Design the side plate that holds one end of each of nine rollers in a 100 mm mecanum wheel; the same plate, turned over, holds the other ends. The roller axes pass 40 mm from the wheel's axis, 40° apart, and lean 45° like a right-hand screw thread. Each roller has a 48 mm long core and a 2.87 mm journal at each end, and must go in radially. A flanged bush, 6.08 mm in diameter, then enters from outside, with its flange seated 27 mm from the roller's middle. The plate bolts to a spacer face 23.5 mm from the wheel's mid-plane, which has a 28.8 mm spigot with a flat 11.9 mm from the axis and four M4 threads on a 42 mm circle. One roller at a time carries 117 N, with up to about 50 N of thrust along its axis. Stay at least 1 mm inside the tread. Yearly need: 4,000.

Nine seats at 45° on a flat plate call for bent tabs. Made one bend at a time, 4,000 plates would take 36,000 strokes a year, so the plate is stamped from 2.5 mm DC01 steel and nickel plated.

Each tab stands square to its roller. Its 6 mm eye grips the 6.08 mm bush. The eye's 4 mm mouth opens outward: the 2.87 mm journal drops through it, but the bush cannot come out that way. The prongs beside the mouth are cut back to stay about 1.7 mm inside the tread.

The load acts in the plane of the tab, 8.2 mm from the bend. Over the tab's 12.5 mm width that gives 117 × 8.2 / 65 = 15 MPa. The thrust, square to the tab, adds up to 50 × 8.2 / 13 = 32 MPa. Flexing of the flat web is to be load-tested. A 2.6 mm relief ends each bend cleanly.

The D-shaped centre hole sets the plate's angle on the spacer, so the two ends of every roller line up.

The model, in FreeCAD:

```python
"""Wheel plate right."""

from math import cos, radians, sin, sqrt, tan
import FreeCAD as App
import Part
from FreeCAD import Vector

M4_HOLE = 4.3
WHEEL_D, WHEEL_W = 100, 52
ROLLERS, ROLLER_ANGLE = 9, 45
ROLLER_STEP = 360 / ROLLERS
ROLLER_D = 20
ROLLER_R = (WHEEL_D - ROLLER_D) / 2
PLATE_T, PLATE_BEND_R = 2.5, 1.25
TAB_OUT = 27  # outer face of a tab, along the roller from its middle
TAB_R, TAB_EYE, TAB_MOUTH = 6.5, 6, 4
TAB_SHIFT = 0.5  # more metal on the side of the eye that carries the load
TAB_PRONG, TAB_LEAD = 2.5, 2  # prongs and bush stay 1.7 inside the tread
TOOTH_R, TOOTH_SLIT, TOOTH_CORNER_R = 45.5, 2.6, 2
SPIGOT_D = 29
SPIGOT_FLAT = 12
PLATE_PCD = 42
TAB_MOULD = TAB_OUT / sin(radians(ROLLER_ANGLE)) - WHEEL_W / 2  # where the outer faces of plate and tab meet
TAB_SETBACK = (PLATE_BEND_R + PLATE_T) * tan(radians(ROLLER_ANGLE / 2))
BEND_AT = TAB_MOULD - TAB_SETBACK
EYE_AT = (TAB_OUT * sin(radians(ROLLER_ANGLE)) - TAB_MOULD) / cos(radians(ROLLER_ANGLE)) - TAB_SETBACK
TAB_IN = ROLLER_R - TAB_SHIFT - TAB_R


def turned(point, angle):
    c, s = cos(radians(angle)), sin(radians(angle))
    return Vector(point[0] * c - point[1] * s, point[0] * s + point[1] * c, 0)


PLATE_HOLES = [turned((PLATE_PCD / 2, 0), 90 * k) for k in range(4)]


def plate_web_face():
    """The flat web of a left-hand plate: nine teeth, each cut square where its tab's bend begins."""
    back = TAB_IN - TOOTH_SLIT
    step = radians(ROLLER_STEP)
    shoulder = (TOOTH_R - back * cos(step)) / sin(step)
    trim = TOOTH_CORNER_R * tan(step / 2)
    tooth = [
        (TOOTH_R, BEND_AT),
        # round end of the slit
        (TAB_IN, BEND_AT),
        (TAB_IN - TOOTH_SLIT / 2, BEND_AT - TOOTH_SLIT / 2),
        (back, BEND_AT),
        # rounded corner of the next tooth
        (back, shoulder - trim),
        (back - TOOTH_CORNER_R * (1 - cos(step / 2)), shoulder - trim + TOOTH_CORNER_R * sin(step / 2)),
        (back - trim * sin(step), shoulder + trim * cos(step)),
    ]
    edges = []
    for k in range(ROLLERS):
        p = [turned(point, k * ROLLER_STEP) for point in tooth]
        following = turned(tooth[0], (k + 1) % ROLLERS * ROLLER_STEP)
        edges += [
            Part.LineSegment(p[0], p[1]).toShape(),
            Part.Arc(p[1], p[2], p[3]).toShape(),
            Part.LineSegment(p[3], p[4]).toShape(),
            Part.Arc(p[4], p[5], p[6]).toShape(),
            Part.LineSegment(p[6], following).toShape(),
        ]
    return Part.Face(Part.Wire(edges))


def tab_face():
    """x from the wheel's axis, y from the end of the bend. The eye opens outward, so that a roller drops in."""
    low, high = EYE_AT - TAB_MOUTH / 2, EYE_AT + TAB_MOUTH / 2
    mouth_x = ROLLER_R + sqrt((TAB_EYE / 2) ** 2 - (TAB_MOUTH / 2) ** 2)
    prong_x = ROLLER_R + TAB_PRONG
    round_x, round_y = ROLLER_R - TAB_SHIFT, EYE_AT - TAB_SHIFT
    prong_y = round_y + sqrt(TAB_R ** 2 - (prong_x - round_x) ** 2)
    lower = Part.makePolygon([
        Vector(TAB_IN, round_y, 0),
        Vector(TAB_IN, 0, 0),
        Vector(TOOTH_R, 0, 0),
        Vector(TOOTH_R, low - TAB_LEAD, 0),
        Vector(TOOTH_R - TAB_LEAD, low, 0),
        Vector(mouth_x, low, 0),
    ])
    eye = Part.Arc(
        Vector(mouth_x, low, 0), Vector(ROLLER_R - TAB_EYE / 2, EYE_AT, 0), Vector(mouth_x, high, 0)
    ).toShape()
    prong = Part.makePolygon([
        Vector(mouth_x, high, 0),
        Vector(prong_x, high, 0),
        Vector(prong_x, prong_y, 0),
    ])
    back = Part.Arc(
        Vector(prong_x, prong_y, 0), Vector(round_x, round_y + TAB_R, 0), Vector(TAB_IN, round_y, 0)
    ).toShape()
    return Part.Face(Part.Wire(lower.Edges + [eye] + prong.Edges + [back]))


def make_spigot():
    spigot = Part.makeCylinder(SPIGOT_D / 2, PLATE_T)
    return spigot.cut(Part.makeBox(SPIGOT_D, SPIGOT_D, PLATE_T, Vector(SPIGOT_FLAT, -SPIGOT_D / 2, 0)))


def make_wheel_plate_left():
    """z = 0 is the outer face; the tabs rise toward the wheel's middle."""
    outer = PLATE_BEND_R + PLATE_T
    lean = radians(ROLLER_ANGLE)
    section = Part.Face(Part.makePolygon([
        Vector(TAB_IN, BEND_AT, 0),
        Vector(TAB_IN, BEND_AT, PLATE_T),
        Vector(TOOTH_R, BEND_AT, PLATE_T),
        Vector(TOOTH_R, BEND_AT, 0),
        Vector(TAB_IN, BEND_AT, 0),
    ]))
    bend = section.revolve(Vector(0, BEND_AT, outer), Vector(1, 0, 0), ROLLER_ANGLE)
    tab = tab_face().extrude(Vector(0, 0, PLATE_T))
    tab.Placement = App.Placement(
        Vector(0, BEND_AT + outer * sin(lean), outer * (1 - cos(lean))),
        App.Rotation(Vector(1, 0, 0), ROLLER_ANGLE),
    )
    tab = bend.fuse(tab)

    web = plate_web_face().extrude(Vector(0, 0, PLATE_T))
    web = web.cut(make_spigot())
    for hole in PLATE_HOLES:
        web = web.cut(Part.makeCylinder(M4_HOLE / 2, PLATE_T, hole))
    tabs = [tab.rotated(Vector(0, 0, 0), Vector(0, 0, 1), k * ROLLER_STEP) for k in range(ROLLERS)]
    return web.multiFuse(tabs).removeSplitter()


plate = make_wheel_plate_left().mirror(Vector(0, 0, 0), Vector(0, 1, 0))

result = plate
Part.show(result)
```
